- Job: hold up the slack top run of a steel crawler chain at mid-span.
- Datum: the roller's axis and the chain's centre plane.
- The chain's rails lie 22 to 52 mm from the centre on both sides. Other link parts start at 20 mm.
- Two sealed ball bearings, 25 x 52 x 15 mm, stand on a fixed axle with inner faces at 39 mm. Outside them sit lip seals, 35 x 52 x 7 mm, from 57 to 64 mm.
- Fixed end caps have a 61 mm step from 66 to 71 mm, then a 72 mm shield.
- The beam's top lies 49.5 mm below the axis, with an opening 140 mm along and 144 mm across.
- Load: 2 kN at about 110 rpm, with soil falling on it.
- One per machine side, 120 a year.

Everything here is round and only 120 a year are needed, so it is turned from 95 mm bar. The steel is 42CrMo4, surface hardened to 52 HRC, because hard rails run on it.

- The treads have a 40 mm radius and reach 70 mm from the centre, well past the rails.
- A middle flange, 30 mm wide and 7 mm high, keeps the chain on line with 7 mm to the rails on each side. At 47 mm radius it still turns above the beam's opening.
- One bore of 51.985 mm takes bearing and lip seal on each side. It is 0.015 mm tight on the bearing, whose outer ring turns with the roller. Between the bearings the bore drops to 44 mm and gives them a shoulder.
- At each end a 62 mm counterbore, 5 mm deep, wraps the cap's step with 0.5 mm round it. Soil has to pass this labyrinth before it reaches the lip seal.

CAD program (CadQuery, mm):

```python
"""Carrier roller."""

import cadquery as cq

BALL_TIGHT = 0.015  # a ball bearing's turning outer ring over its bore, in a press fit
CARRIER_R, CARRIER_FLANGE, CARRIER_HALF, CARRIER_BORE, CARRIER_BEARING, CARRIER_BEARING_X = 40, (47, 30), 70, 44, (25, 52, 15), 39
CARRIER_MAZE = (62, 5)
CARRIER_SEAT_D = CARRIER_BEARING[1] - BALL_TIGHT


def both_ends(*points):
    """The outline of a symmetric piece, from the points of its upper half."""
    return [*points, *((r, -z) for r, z in reversed(points))]


(flange_r, flange_w), seat, (maze_d, maze_l) = CARRIER_FLANGE, CARRIER_SEAT_D / 2, CARRIER_MAZE
outline = both_ends(
    (CARRIER_BORE / 2, CARRIER_BEARING_X),
    (seat, CARRIER_BEARING_X),
    (seat, CARRIER_HALF - maze_l - 0.5),
    (seat + 0.5, CARRIER_HALF - maze_l),
    (maze_d / 2, CARRIER_HALF - maze_l),
    (maze_d / 2, CARRIER_HALF),
    (CARRIER_R - 2, CARRIER_HALF),
    (CARRIER_R, CARRIER_HALF - 2),
    (CARRIER_R, flange_w / 2),
    (flange_r, flange_w / 2 - 3),
)
roller = cq.Workplane("XZ").polyline(outline).close().revolve(360, (0, 0, 0), (0, 1, 0))

result = roller
```
